Eight round pieces in a forklift truck are kept from sliding out endways, each by one M8 screw in its end: four Ø20 pins in 20.3 mm holes, three Ø30 pins or studs in 30.3 mm holes, and a pinion with a 22 mm bore and a root circle of 46.5 mm. This part goes under the screw's 13 mm head and spans the hole. The pinion's shaft ends 0.5 mm inside its bore, and one Ø30 stud 8 mm inside its hole, so there the part also bears the screw's whole pull. The lugs round the smaller pins end 25 mm from the pin's axis, stray end loads reach about 1 kN, and at 1200 a year one version should serve all places.

One disc can serve every place if it is larger than 30.3 mm and smaller than 46.5. At Ø40 it still has almost 5 mm of seat round the largest hole, and stays inside both the lugs and the pinion's teeth.

Standard washers for M8 are too small or too thin, so it is laser-cut from 4 mm S235 sheet with a 9 mm hole, then zinc-plated. Over the 30.3 mm hole, an end load of 1 kN bends it with about 80 MPa at the screw head's edge. Tightened to the usual 25 N m, the screw would pull with about 16 kN and dish the washer where the stud ends inside the hole. So all eight screws must be tightened to only 3 N m, with medium threadlocker: they then pull with about 1.9 kN, more than the stray load, and bend the washer with about 150 MPa, against 235 MPa at yield. It is flat and the same on both faces, so it can't be fitted the wrong way round.

CAD program (CadQuery, mm):

```python
"""End washer."""

import cadquery as cq

WASHER_T = 4
CLEARANCE = {3: 3.4, 4: 4.5, 5: 5.5, 6: 6.6, 8: 9, 10: 11, 12: 13.5, 16: 17.5, 20: 22}


def ring(inside, outside, length):
    return cq.Workplane("XY").circle(outside / 2).circle(inside / 2).extrude(length)


result = ring(CLEARANCE[8], 40, WASHER_T)
```
